At a robot's shoulder a rubber face seal shuts the gap between two aluminium castings, and its lip needs a durable surface to run on. About the joint's axis, the lip touches between 130.5 and 133.5 mm diameter. The surface goes on a flat milled land that reaches from a 104 mm bore out to 146 mm. The opposite casting's face is 2 mm from the land, with a bearing of 116 mm outside in it. The lip stands 1.9 mm out of that face when free and should be pressed in by 0.4 mm. The joint swings 235° at up to 240°/s and is sprayed with fresh water. The ring comes in sideways through a fork 120 mm wide inside. Twenty a year.

A seal lip would wear a track into soft aluminium, and corrosion would roughen it further. A thin stainless face solves both. I laser cut a flat ring from bright 304 shim, whose rolled surface is smooth enough for the lip as it comes, and bond it to the land. Screws would break the running surface, and there is no room for heads.

The thickness follows from the gap. The lip stands out 1.9 mm and should be pressed by 0.4, so it needs 1.5 mm of space, and 2 − 1.5 leaves 0.5 mm for the ring.

It measures 120 mm inside and 142 mm outside. The lip then has 5.25 mm of ring inward and 4.25 mm outward, which covers errors in placing it. The bore clears the 116 mm bearing, and the rim stays 2 mm inside the land's edge. At 0.5 mm thick it passes the fork's mouth on edge.

The part in build123d (millimetres):

```python
"""Large wear ring."""

from build123d import *

CUT = Mode.SUBTRACT
LOW = (Align.CENTER, Align.CENTER, Align.MIN)


def rod(d, z0, z1, place=Location(), mode=Mode.ADD):
    """A cylinder from z0 to z1 along the z of one place, or of several."""
    with Locations(*(place if isinstance(place, list) else [place])), Locations((0, 0, min(z0, z1))):
        Cylinder(d / 2, abs(z1 - z0), align=LOW, mode=mode)


def washer(inside, outside, t):
    with BuildPart() as ring:
        rod(outside, 0, t)
        rod(inside, 0, t, mode=CUT)
    return ring.part


WEAR_RING = {"Large": (120, 142), "Medium": (104, 122), "Bend": (61.5, 70)}
WEAR_RING_T = 0.5
size = "Large"

result = washer(*WEAR_RING[size], WEAR_RING_T)
```
